Each leg of our walking toy robot swings on one pin at the hip. Two a robot makes 400,000 a year.

All distances are from the robot's centre plane, outward along the hip axis. The gearbox, in acetal, has a blind seat with its floor at 3 mm; the bore is 3.94 mm up to 10 mm, then opens slightly to its mouth at 17.7. The thigh is two ABS halves with their seam at 32. The inner half bears on the pin from 18.5 to 21.5, the outer half from 41.6 to 44.6, both with 4.15 mm bores. Between the halves is a pocket from 32 to 33.5, more than 6.5 mm across.

The inner half is put on first, then the pin from outside, then the outer half. The pin has to keep the thigh from sliding off. Worst load: 10 N sideways at the foot, 157 mm below. Indoor use, lightly greased.

A sideways pull bends the pin with 10 N × 157 mm = 1.57 N m. The bores call for 4 mm, with a section modulus of 6.3 mm³, so the stress is 250 MPa. Soft wire would have little in hand when a child pulls harder. The pin is therefore of 23MnB4, hardened and tempered to 36 HRC, which leaves several times that.

It is 41 mm long: from the floor of the seat at 3 mm to 44 mm, so it fills most of the outer bearing. The inner 7 mm or so are knurled and pressed into the 3.94 mm bore. Pressing to the floor sets the depth without a gauge.

A collar, 6.2 mm across and 1.2 thick, lies in the pocket between the thigh's halves with 0.15 mm on each side. It stops the thigh from sliding off. It is upset from the wire, which at this number is cheaper than turning and wastes little. Nickel plating keeps off rust.

CAD program (CadQuery, mm):

```python
"""Hip pin. Its collar lies between the thigh halves; z = 0 is their seam. The long, knurled end is pressed to the floor of its seat in the gearbox."""

import cadquery as cq

HIP_PIN = 4.0
HIP_FLOOR = 3.0
THIGH_X = 32.0

r, collar, end = HIP_PIN / 2, HIP_PIN / 2 + 1.1, HIP_FLOOR - THIGH_X

flange = cq.Workplane("XY", origin=(0, 0, 0.15)).circle(collar).extrude(1.2).edges("%CIRCLE").fillet(0.3)

result = (
    cq.Workplane("XY", origin=(0, 0, end))
    .circle(r)
    .extrude(12 - end)
    .edges("%CIRCLE")
    .chamfer(0.3)
    .union(flange)
)
```
